A crop-spraying drone makes its drops by throwing liquid off the rim of a spinning double disc. This is the lower disc, which the motor drives.

- Shaft: 5 mm, pointing down, with a flat 2 mm from its axis over the last 8 mm, and an M3 thread in its end.
- Feed: a fixed nozzle of 6 mm diameter drips 25 mm from the axis. Its tip is 7 mm above the surface that it wets.
- Upper disc: a ring, flat underneath, 61.8 mm inside and 86 mm outside, to be centred and welded on top. Liquid must leave evenly between the two.
- Duty: 16,000 rpm up to 1.4 L/min, and 3,800 rpm at 6 L/min.
- Drops: 50 to 300 µm.
- Crop-protection liquids, and daily rinsing.
- Output: 60,000 a year.

Drop size depends on rim speed and on an even film. At 92 mm diameter and 16,000 rpm the rim runs at 77 m/s. Density times speed squared is then 8.4 MPa, and the stress near the bore stays below that, so moulded acetal is strong enough and light on the motor.

The disc is 2 mm thick. Liquid lands on its open middle and flows outward between 18 radial vanes, from 29 to 45 mm radius. They are 2 mm high, which sets the gap under the upper ring, and they bring the liquid up to the disc's speed. Six small lugs on the vanes' inner ends reach 30.8 mm and centre the ring with 0.1 mm of play.

The hub is 10 mm high, with a D-shaped bore for the torque. A 3 mm floor stops the shaft's end, and an M3 screw from below holds the disc on. All features draw along the axis, so the mould needs no slides.

The model, in CadQuery:

```python
"""Spray disc. The lower disc: liquid falls on its flat, open middle and leaves between the vanes.
It keeps its 16000 rpm up to 1.4 L/min (drops of 65 um), and is run at 3800 rpm for the full 6 L/min (270 um)."""

import math

import cadquery as cq

SKIN = 2  # the disc's thickness
DISC_D = 92


def flatted(d, flat, z0, z1):
    """A shaft, or its hole, with a flat for the torque."""
    y = math.sqrt((d / 2) ** 2 - flat**2)
    return (
        cq.Workplane("XY", origin=(0, 0, z0))
        .moveTo(flat, y)
        .threePointArc((-d / 2, 0), (flat, -y))
        .close()
        .extrude(z1 - z0)
    )


r = DISC_D / 2
disc = (
    cq.Workplane("XZ")
    .polyline([(1.7, 0), (r, 0), (r, SKIN), (5.2, SKIN), (5, 10), (1.7, 10)])
    .close()
    .revolve(360, (0, 0, 0), (0, 1, 0))
    .edges(cq.selectors.RadiusNthSelector(2))  # the hub's foot
    .fillet(1)
)
disc = disc.cut(flatted(5.05, 2.03, 3, 10))

vanes = (
    cq.Workplane("XY", origin=(0, 0, SKIN))
    .polarArray(r - 9, 0, 360, 18)
    .rect(16, 1.4)
    .extrude(2)
)
pins = (
    cq.Workplane("XY", origin=(0, 0, SKIN + 2))
    .polarArray(r - 16.1, 0, 360, 6)
    .rect(1.8, 1.4)  # these centre the upper disc
    .extrude(1)
)

result = disc.union(vanes).union(pins)
```
